Customers' handles screw onto a beer tap's lever, and this piece sits beneath them as the fixed shoulder they are tightened against. Heights are from the lever's pivot: the lever has a shoulder 10.6 mm across at 13.5 mm, then an M10 thread up to 42 mm; the handle's foot, 21 mm across, belongs at 29.5 mm; and below stands a fixed dome of 11.4 mm radius about the pivot, over which everything swings 15 degrees forward and 5 back, with an opening 13.3 mm wide at its top that should be kept from splashes. A pull of 100 N at 76 mm height bends the joint, it is tightened by hand, the finish is bright metal, and 20,000 a year are wanted.

Hand tightening needs grip, so the lower rim is a knurled ring of 21.5 mm. The piece is turned from brass and chromed.

It threads down the M10 stud until its inner step lands on the lever's shoulder at 13.5 mm. That shoulder takes the tightening force; without it the collar would be driven onto the dome and lock the lever. Below the step an 11 mm counterbore clears the shoulder.

The underside is hollowed to 11.9 mm radius about the pivot, so 0.5 mm of air remains at every angle. Its skirt reaches down to 6.5 mm and hangs over the dome's opening.

Above the ring the outside narrows to a waist and widens again to 19.5 mm at the top. That gives the handle a broad face to jam on, which helps the stud against bending. The thread runs the full 16 mm from step to top.

CAD program (CadQuery, mm):

```python
"""Collar."""

from math import ceil, cos, pi, radians, sin, tan
import cadquery as cq

EDGE = 0.4  # broken edges
KNURL_PITCH, KNURL_HELIX = 1, 30  # diamond knurl on the lower ring
KNURL_DEPTH, KNURL_POINT = 0.25, 0.02  # its grooves and its points lie so far under the turned rim
HANDLE_THREAD = (10, 1.5)  # M10, as for European tap handles
STOP_D, STOP_Z = 10.6, (11.2, 12.5, 13.5)  # the collar's stop: foot and top of its flare, and the shoulder that the collar is tightened on
DOME_R = 11.4
COLLAR_D, COLLAR_Z, COLLAR_RING_Z = 21.5, 6.5, 13
COLLAR_WAIST, COLLAR_TOP_D, COLLAR_TOP = (14, 15.5), 19.5, 29.5


def section(*corners):
    """Half the section of a round piece about z. A corner is (diameter, z)."""
    return cq.Workplane("XZ").polyline([(d / 2, z) for d, z in corners]).close()


def knurl(d, start, end):
    """A round of diameter d that is covered with the knurl's pyramids; it trims a piece's rim."""
    steps, rise = 2 * round(pi * d / KNURL_PITCH), KNURL_PITCH / 2 / tan(radians(KNURL_HELIX))
    rows = ceil((end - start) / rise) + 1
    rings = []
    for k in range(rows + 1):
        ring = []
        for j in range(steps):
            r, angle = d / 2 - (KNURL_DEPTH if (j + k) % 2 else KNURL_POINT), 2 * pi * j / steps
            ring.append(cq.Vector(r * cos(angle), r * sin(angle), start + (k - 0.5) * rise))
        rings.append(ring)
    flanks = [(ring[j], ring[(j + side) % steps], rings[k + up][j])
              for k, ring in enumerate(rings) for j in range(k % 2, steps, 2) for side in (-1, 1) for up in (-1, 1) if 0 <= k + up <= rows]
    faces = [cq.Face.makeFromWires(cq.Wire.makePolygon(corners, close=True)) for corners in (rings[0], *flanks, rings[-1])]
    return cq.Solid.makeSolid(cq.Shell.makeShell(faces))


def make_collar_blank():
    d, bore, stop = HANDLE_THREAD[0], STOP_D + 0.4, STOP_Z[-1]
    waist_z = COLLAR_WAIST[1]
    return (
        section((d, stop), (bore, stop), (bore, COLLAR_Z), (COLLAR_D - 2 * EDGE, COLLAR_Z), (COLLAR_D, COLLAR_Z + EDGE), (COLLAR_D, COLLAR_RING_Z),
                COLLAR_WAIST, (COLLAR_TOP_D, COLLAR_TOP - EDGE), (COLLAR_TOP_D - 2 * EDGE, COLLAR_TOP), (d, COLLAR_TOP))
        .revolve(360, (0, 0, 0), (0, 1, 0))
        .edges(cq.selectors.BoxSelector((-1, -1, waist_z - 0.1), (1, 1, waist_z + 0.1)))
        .fillet(2.5)
        .cut(cq.Workplane("XY").sphere(DOME_R + 0.5))  # swings over the fixed dome
    )


result = make_collar_blank().intersect(knurl(COLLAR_D, COLLAR_Z, COLLAR_TOP))
```
